This pin joins a robot's drive rod to a fork; each machine has two such joints, so 1,200 pins a year. Measure along the pin from the fork's middle plane.

The fork's walls span 34 to 64 mm on both sides and are bored 50 mm. The rod's roller bearing, 40 mm bore and 23 wide, sits in the middle. Seals for a 50 mm shaft lie at 18 to 26 on both sides. From the far wall comes a bush with a 40 mm bore. It bears on the bearing's inner ring, reaches over the pin as far as +47, and is drawn up by an M12 screw along the axis. The near wall has an M6 thread 36 mm off the axis, for locking.

The load is up to 79 kN across the pin, reversing. The joint rocks but never turns fully. Fitters must be able to pull the pin out from the near side.

At 79 kN each wall takes 39.5 kN. From the wall's middle to the load the lever is about 43 mm, so the 40 mm section bends at 1.7 kN m / 6,283 mm³ = 270 MPa. S355 would leave little margin under a reversing load, so the pin is 42CrMo4.

The inner corner at the bearing's shoulder, 11.5 mm from the middle, has a 1 mm fillet, rolled after grinding; the 1.1 mm chamfer of the bearing's inner ring clears it. The pin bends there at 39.5 kN × 37.5 mm / 6,283 mm³ = 236 MPa, and a sharp corner would about triple this, to more than 42CrMo4 endures under a reversing load. The fillet about doubles it, to 470 MPa. The steel is hardened and tempered to 1,000 MPa. At this size it then endures about 450 MPa, and rolling adds at least 30%, so the corner bears about 585 MPa.

It is turned, and its two seats are ground in line. The 50 mm part is a press fit in the near wall. It runs on to 11.5 mm from the middle, where its end is the bearing's shoulder, and the near seal runs on it. The 40 mm part carries the bearing and ends at +45, 2 mm short of the bush's floor. The M12 screw therefore clamps the inner ring and not the pin's end.

A 92 mm head, 8 mm thick, stops on the fork's face and has the hole for the lock screw. An M12 thread in the head takes a puller.

CAD program (build123d, mm):

```python
"""Fork pin, along z from the outer face of its head. The fork's middle plane is at z = 72, and the far wall lies toward +z."""

from collections import namedtuple
from math import acos, atan2, cos, degrees, hypot, radians, sin
from build123d import *

LEAD_IN = 0.8
EDGE_BREAK = 0.5
PITCH = {3: 0.5, 4: 0.7, 5: 0.8, 6: 1, 8: 1.25, 10: 1.5, 12: 1.75, 16: 2, 20: 2.5, 24: 3}
CLEAR = {3: 3.4, 4: 4.5, 5: 5.5, 6: 6.6, 8: 9, 10: 11, 12: 13.5, 16: 17.5, 20: 22, 24: 30}


def polar(radius, angle, centre=(0, 0)):
    return (centre[0] + radius * cos(radians(angle)), centre[1] + radius * sin(radians(angle)))


Reducer = namedtuple("Reducer", "flange body carrier bore z0 z1 top case_ring case_m carrier_ring carrier_m pilot ratio")
WRIST_REDUCER = Reducer(204, 164, 136, 32, 16, 35, 74, (186, 12, 15), 8, (76, 8, 22.5), 12, 50, 81)
PILOT = 5  # length of the pilots on carriers, covers and motors
Motor = namedtuple("Motor", "width length spigot ring m foot shaft shaft_l key rotor")
MAIN_MOTOR = Motor(176, 255, 130, (200, 4, 45), 12, 18, 32, 58, 10, 104)
MODULE = 3
PINION_TEETH = 25
GEAR_W = 30
GROOVE_W = 4
GEAR_ROOF = 394
GUIDE_D = 122
GUIDE_Z = 428
GUIDE_L = 280
GUIDE_T = 12
TUBE_D, TUBE_SEAT, TUBE_COLLAR, TUBE_COLLAR_T, TUBE_L = 130, 132, 138, 4, 276  # a steel tube round the liner keeps the oil out
GUIDE_PLAY = 0.6
CARRIER_Y = 190
EYE_W = 40
EYE_NECK = 75
THRUST_T = 3
PIN_D, PIN_FOOT_D, PIN_FOOT_L, PIN_HEAD_D, PIN_HEAD_L = 40, 32, 32, 72, 12
EYE_STACK = EYE_W / 2 + THRUST_T  # from a pin's boss to the middle of its rod
ROD_TUBE, ROD_WALL = 40, 4
FORK_Y = 64
FORK_BORE = 50
FORK_LOCK = -36
Bearing = namedtuple("Bearing", "bore outside width")
ELBOW_BEARING, WRIST_BEARING = Bearing(55, 100, 22.75), Bearing(40, 80, 19.75)  # 30211 and 30208
ROD_BEARING, CRANK_BEARING = Bearing(40, 80, 23), Bearing(55, 100, 25)  # NUP 2208 and NU 2211
RING_PRESS = 0.04  # off the seat of each outer ring
ELBOW_SEAT_Y = 76
EAR_Y = 180
JOURNAL_D = 95
RING_NUT_M, RING_NUT_D, RING_NUT_W = 90, 120, 16  # KM18
CRANK_JOURNAL_D, CRANK_COLLAR_D, CRANK_TRACK_D = 75, 84, 70  # the bearing's inner ring passes the seal, which runs on the track behind it
ELBOW_SPACER_D = 40
LINK_SEAT_Y = 247
LINK_END_Y = 325
LINK_CAP_H = 27
NOSE_SEAT_Y = 43
WALL_Y = 150
WRIST_SHAFT_D = 60
CRANK_SEAT_Y = 92
DISC_D, DISC_T, DISC_RECESS = 210, 35, 100  # tool flange to ISO 9409-1-160-11-M12
UNION_H = 80
CAN_D = 203
CAN_WALL = 5
CAN_SPIGOT = 10
HEAD_SPIGOT = 28
HEAD_T = 5
PULL_ROD_D = 75
PULL_ROD_BORE = 60
PULL_ROD_Z = 85
PISTON_T = 18
PISTON_SPIGOT = 25
PISTON_RING_D = CAN_D - 2 * CAN_WALL - 1
PISTON_RING_T = 2.5
SPRING_GUIDE_D = 108
SPRING_GUIDE_WALL = 4
PISTON_SEAT = 12
PISTON_RING_Z = PISTON_SPIGOT + PISTON_SEAT + PISTON_T / 2
DECK_T = 8
DECK_Z = -UNION_H - DECK_T
HUB_D = 62
HUB_T = 10
PAD_T = 10
BEAM = 80
HANGER_X = 650
AirCylinder = namedtuple("AirCylinder", "bore stroke width body cap screws m collar collar_l rod shoulder thread thread_l")  # ISO 15552
JAW_CYLINDER = AirCylinder(63, 100, 75, 221, 40.5, 56.5, 8, 45, 27, 20, 37, 16, 32)
LUG_X = 330
JAW_OUT = 15
ROCKER_Z = -184


def spot(axis, u, v, level):
    """The point at (u, v) on the plane that crosses an axis at a level."""
    return Vector({"X": (level, u, v), "Y": (u, level, v), "Z": (u, v, level)}[axis])


def facing(side, level, at=(0, 0)):
    """A place on a face that looks toward a side, such as "-Y"."""
    axis = side[1]
    return Plane(spot(axis, *at, level), x_dir=spot(axis, 1, 0, 0), z_dir=spot(axis, 0, 0, int(side[0] + "1"))).location


def outline(rounds, axis="Z", level=0, inset=0):
    """The face inside arcs (u, v, radius), taken anticlockwise, and their common tangents. A negative radius is a hollow."""
    rounds = [(u, v, r - inset) for u, v, r in rounds]
    pairs = list(zip(rounds, rounds[1:] + rounds[:1]))
    normals = [degrees(atan2(b[1] - a[1], b[0] - a[0]) - acos((a[2] - b[2]) / hypot(b[0] - a[0], b[1] - a[1]))) for a, b in pairs]
    edges = []
    for k, (a, b) in enumerate(pairs):
        start, end = normals[k - 1], normals[k]
        turn = (end - start) % 360 if a[2] > 0 else -((start - end) % 360)
        arc = [spot(axis, *polar(a[2], angle, a), level) for angle in (start, start + turn / 2, end)]
        edges += [Edge.make_three_point_arc(*arc), Edge.make_line(arc[2], spot(axis, *polar(b[2], end, b), level))]
    return Face(Wire(edges))


def spun(points, axis="Z", at=(0, 0)):
    """A body of revolution through (radius, level); a third number rounds that corner."""
    with BuildPart() as body:
        with BuildSketch(Plane(spot(axis, *at, 0), x_dir=spot(axis, 1, 0, 0), z_dir=spot(axis, 1, 0, 0).cross(spot(axis, 0, 0, 1)))) as section:
            with BuildLine():
                Polyline(*[p[:2] for p in points], close=True)
            make_face()
            for p in points:
                if len(p) == 3:
                    fillet(section.vertices().sort_by_distance((p[0], p[1], 0))[0], p[2])
        revolve(axis=Axis(spot(axis, *at, 0), spot(axis, 0, 0, 1)))
    return body.part


def prism(rounds, axis, start, end):
    with BuildPart() as body:
        extrude(outline(rounds, axis, start), amount=end - start, dir=spot(axis, 0, 0, 1))
    return body.part


Cut = namedtuple("Cut", "name kind side d top bottom at cored pitch", defaults=([(0, 0)], 0, 0))
TAP_RUN_OUT = 3  # pitches of drilled hole under a thread


def rims(all_faces, cut):
    """The outlines that a break follows, each with whether it lies round a hole."""
    plane = Plane(facing(cut.side, cut.top))
    found = [(wire, wire in face.inner_wires()) for face in all_faces.filter_by(plane) if plane.contains(face.center(), 0.01) for wire in face.wires()]
    return [min(found, key=lambda rim: rim[0].distance_to(spot(cut.side[1], *at, cut.top))) for at in cut.at]


def machine(cuts, turns=(0,)):
    """Takes the features off the part that is being built, once for each turn about z."""
    for cut in cuts:
        if cut.kind == "break":
            chamfer([edge for wire, _ in rims(faces(), cut) for edge in wire.edges()], EDGE_BREAK)
            continue
        if cut.kind == "slot":
            add(prism([(*at, cut.d / 2) for at in cut.at], cut.side[1], cut.top, cut.bottom), mode=Mode.SUBTRACT)
            continue
        deep, places = abs(cut.top - cut.bottom), [Rot(0, 0, turn) * facing(cut.side, cut.top, at) for turn in turns for at in cut.at]
        if cut.kind in ("flat", "land"):
            with Locations(*places):
                Box(*cut.d, deep, align=(Align.CENTER, Align.CENTER, Align.MAX), mode=Mode.SUBTRACT)
            continue
        r = cut.d / 2
        section = [(0, 0), (r, 0), (r, -deep), (0, -deep)]
        if cut.kind == "seat":
            section[1:2] = [(r + LEAD_IN, 0), (r, -LEAD_IN)]
        if cut.kind == "bevel":
            section = [(r - EDGE_BREAK, 0), (r - EDGE_BREAK + 2 * deep, 0), (r - EDGE_BREAK + deep, -deep)]
        if cut.kind == "step":
            section = [(cut.cored / 2, 0), (r, 0), (r, -deep), (cut.cored / 2, -deep)]
        if cut.kind == "groove":
            section = [(r - GROOVE_W / 2, 0), (r + GROOVE_W / 2, 0), (r + GROOVE_W / 2, -deep), (r - GROOVE_W / 2, -deep)]
        if cut.kind == "tap":
            pitch = cut.pitch or PITCH[cut.d]
            core, floor = r - pitch / 2, -deep - TAP_RUN_OUT * pitch
            section[3:] = [(core, -deep), (core, floor), (0, floor - 0.6 * core)]
        if cut.kind in ("ream", "way"):
            section[3] = (0, -deep - 0.6 * r)
        tool = spun(section)
        with Locations(*places):
            add(tool, mode=Mode.SUBTRACT)


Turned = namedtuple("Turned", "outside inside reliefs edge", defaults=([], [], LEAD_IN))
SLIP, TIGHT, RING_FIT = 0.04, 0.05, 0.02  # off or on a shaft's diameter; the inner rings sit on m5
ROD_SEAT, ELBOW_SEAT, WRIST_SEAT = (bearing.bore + RING_FIT for bearing in (ROD_BEARING, ELBOW_BEARING, WRIST_BEARING))
DRILLED_BORE = 25  # bores up to this are left as drilled
JOURNAL_Y = ELBOW_SEAT_Y + 2  # the journal's inner end
ELBOW_SHOULDER_Y, WRIST_SHOULDER_Y = ELBOW_SEAT_Y + ELBOW_BEARING.width, NOSE_SEAT_Y + WRIST_BEARING.width
PIN_L, CRANK_JOURNAL_L = PIN_FOOT_L + 2 * EYE_STACK, CARRIER_Y - PILOT - 1 - CRANK_SEAT_Y
JOURNAL_END_Y = LINK_END_Y + 13
FORK_HEAD, WRIST_HEAD, PINION_L, POST_L = 8, 10, 106, DECK_Z - ROCKER_Z
WRIST_SHAFT_END, WRIST_SHIM_T = 115, 2  # the screw clamps the bush on the shim, which sets the bearings
EXTENSION_L = HANGER_X - BEAM / 2 - PAD_T - (LUG_X + JAW_CYLINDER.shoulder + JAW_OUT)
TURNED = {
    "rod pin": Turned([(PIN_FOOT_D - 0.02, PIN_FOOT_L), (PIN_D, PIN_L), (PIN_HEAD_D, PIN_L + PIN_HEAD_L)], [(CLEAR[12], PIN_L), (20, PIN_L + PIN_HEAD_L)]),
    "thrust washer": Turned([(PIN_HEAD_D - 2, THRUST_T - 0.1)], [(PIN_D + 0.2, THRUST_T - 0.1)], edge=0.3),
    "crank journal": Turned([(CRANK_COLLAR_D, 6), (CRANK_JOURNAL_D + TIGHT, 36), (CRANK_TRACK_D, CRANK_JOURNAL_L - CRANK_BEARING.width), (CRANK_BEARING.bore + RING_FIT, CRANK_JOURNAL_L)]),
    "fork pin": Turned([(92, FORK_HEAD), (FORK_BORE + TIGHT, FORK_HEAD + FORK_Y - ROD_BEARING.width / 2), (ROD_SEAT, FORK_HEAD + FORK_Y + 45)]),
    "fork bush": Turned([(92, FORK_HEAD - 1), (FORK_BORE + TIGHT, FORK_HEAD + FORK_Y - ROD_BEARING.width / 2)],
                        [(20, 13), (CLEAR[12], 25), (ROD_SEAT + SLIP, FORK_HEAD + FORK_Y - ROD_BEARING.width / 2)]),
    "elbow journal": Turned([(d, y - JOURNAL_Y) for d, y in ((ELBOW_SEAT, ELBOW_SHOULDER_Y), (JOURNAL_D + TIGHT, EAR_Y - 6), (RING_NUT_M, EAR_Y + RING_NUT_W + 2), (70, LINK_SEAT_Y),
                                                              (ELBOW_SEAT, LINK_END_Y - 4), (50, JOURNAL_END_Y))], [(22, JOURNAL_END_Y - JOURNAL_Y)],
                            [(root, y - JOURNAL_Y, y + 4 - JOURNAL_Y) for root, y in ((RING_NUT_M - 3, EAR_Y - 6), (47.7, LINK_END_Y - 4))]),  # M90 x 2 and M50 x 1.5
    "elbow spacer": Turned([(ELBOW_SPACER_D, 2 * JOURNAL_Y)], [(22, 2 * JOURNAL_Y)]),  # the tie rod clamps the journals on it; its length sets the bearings

    "elbow cap": Turned([(132, 52)], [(RING_NUT_D + 2, RING_NUT_W + 4), (70 - 2 * TIGHT, 52)], edge=1.5),
    "balancer spacer": Turned([(70, LINK_END_Y - LINK_SEAT_Y - CRANK_BEARING.width)], [(ELBOW_BEARING.bore + 0.2, LINK_END_Y - LINK_SEAT_Y - CRANK_BEARING.width)]),
    "link cap": Turned([(ELBOW_BEARING.outside - RING_PRESS + 2 * TIGHT, 10), (118, 10 + LINK_CAP_H)], [(88, 33)]),
    "wrist shaft": Turned([(80, WRIST_HEAD), (WRIST_SHAFT_D + TIGHT, WRIST_HEAD + WALL_Y - WRIST_SHOULDER_Y), (WRIST_SEAT, WRIST_HEAD + WALL_Y + WRIST_SHAFT_END)]),
    "wrist bush": Turned([(80, WRIST_HEAD - 1), (WRIST_SHAFT_D + TIGHT, WRIST_HEAD + WALL_Y - WRIST_SHOULDER_Y)],
                         [(20, 31), (CLEAR[12], WRIST_HEAD + WALL_Y - WRIST_SHAFT_END - WRIST_SHIM_T), (WRIST_SEAT + SLIP, WRIST_HEAD + WALL_Y - WRIST_SHOULDER_Y)]),
    "turning disc": Turned([(DISC_D, DISC_T)], [(DISC_RECESS, 8), (0, DISC_T - PILOT - 1), (WRIST_REDUCER.pilot, DISC_T)]),
    "cable guide": Turned([(GUIDE_D - GUIDE_PLAY, GUIDE_L), (200, GUIDE_L + GUIDE_T)], [(108, GUIDE_L + GUIDE_T)], edge=2.5),
    "centre tube": Turned([(TUBE_D, TUBE_L + GEAR_ROOF - GUIDE_Z), (TUBE_SEAT + 1.5 * TIGHT, TUBE_L - TUBE_COLLAR_T), (TUBE_COLLAR, TUBE_L - 0.5)], [(GUIDE_D, TUBE_L - 0.5)], edge=1.5),
    "pinion": Turned([(MODULE * (PINION_TEETH + 2), GEAR_W + 4), (52, PINION_L)], [(MAIN_MOTOR.shaft, PINION_L)]),
    "pinion washer": Turned([(44, 5)], [(CLEAR[8], 5)], edge=0.5),
    "can head": Turned([(CAN_D - 2 * CAN_WALL - 0.6, HEAD_SPIGOT), (CAN_D, HEAD_SPIGOT + HEAD_T)]),
    "can bottom": Turned([(CAN_D, 15), (CAN_D - 2 * CAN_WALL - 0.6, 15 + CAN_SPIGOT), (SPRING_GUIDE_D - 2 * SPRING_GUIDE_WALL - 0.6, 42)], [(PULL_ROD_D + 5, 42)]),
    "piston": Turned([(PULL_ROD_BORE - 0.6, PISTON_SPIGOT), (SPRING_GUIDE_D, PISTON_SPIGOT + PISTON_SEAT), (190, PISTON_SPIGOT + PISTON_SEAT + PISTON_T)],
                     reliefs=[(PISTON_RING_D - 2 * PISTON_RING_T, PISTON_RING_Z - 3, PISTON_RING_Z + 3)]),
    "rod plug": Turned([(PULL_ROD_D, PULL_ROD_Z - EYE_NECK), (PULL_ROD_BORE - 0.6, 66)], [(ROD_TUBE - 2 * ROD_WALL, 17)]),
    "rod extension": Turned([(30, EXTENSION_L)]),
    "rocker post": Turned([(48, 8), (48, 24, POST_L)]),
    "truss hub": Turned([(HUB_D, HUB_T)], [(CLEAR[6], 3.5), (11, HUB_T)], edge=1.5),
}


def lathe_section(piece):
    """The half section as (radius, z), up the outside and down the inside, with its square corners chamfered."""
    def side(steps):
        levels = [0, *[step[-1] for step in steps]]
        return [point for step, start in zip(steps, levels) for point in ((step[0] / 2, start), (step[-2] / 2, step[-1]))]

    length = piece.outside[-1][-1]
    inside = piece.inside + [(0, length)] * (not piece.inside or piece.inside[-1][-1] < length)
    ring = list(dict.fromkeys(side(piece.outside) + side(inside)[::-1]))
    section = []
    for a, b, c in zip(ring[-1:] + ring[:-1], ring, ring[1:] + ring[:1]):
        back, on = Vector(a) - Vector(b), Vector(c) - Vector(b)
        edge = min(piece.edge, back.length / 2.5, on.length / 2.5)
        square = 2 * b[0] > DRILLED_BORE and abs(back.dot(on)) < 1e-6 and on.cross(back).Z > 0
        section += [(b[0] + edge * way.X, b[1] + edge * way.Y) for way in (back.normalized(), on.normalized())] if square else [b]
    return section


def end_thread(name, m=12):
    length = TURNED[name].outside[-1][-1]
    return [Cut("end thread", "tap", "+Z", m, length, length - 26)]


PULLER_THREAD, FORK_PIN_CUTS = [Cut("thread for a puller", "tap", "-Z", 12, 0, 18)], [Cut("lock screw", "drill", "-Z", CLEAR[6], 0, FORK_HEAD + 3, [(FORK_LOCK, 0)])]
name = "fork pin"
cuts = end_thread("fork pin") + PULLER_THREAD + FORK_PIN_CUTS

SHOULDER_FILLET = 1  # rolled after grinding; the 1.1 chamfer of the bearing's inner ring clears it
SHOULDER_Z = FORK_HEAD + FORK_Y - ROD_BEARING.width / 2

piece = TURNED[name]
with BuildPart() as part:
    with BuildSketch(Plane.XZ) as section:
        Polygon(*lathe_section(piece), align=None)
        fillet(section.vertices().sort_by_distance((ROD_SEAT / 2, SHOULDER_Z, 0))[0], SHOULDER_FILLET)
        for d, start, end in piece.reliefs:
            with Locations((d / 2, start)):
                Rectangle(10, end - start, align=Align.MIN, mode=Mode.SUBTRACT)
    revolve(axis=Axis.Z)
    machine(cuts)

result = part.part
```
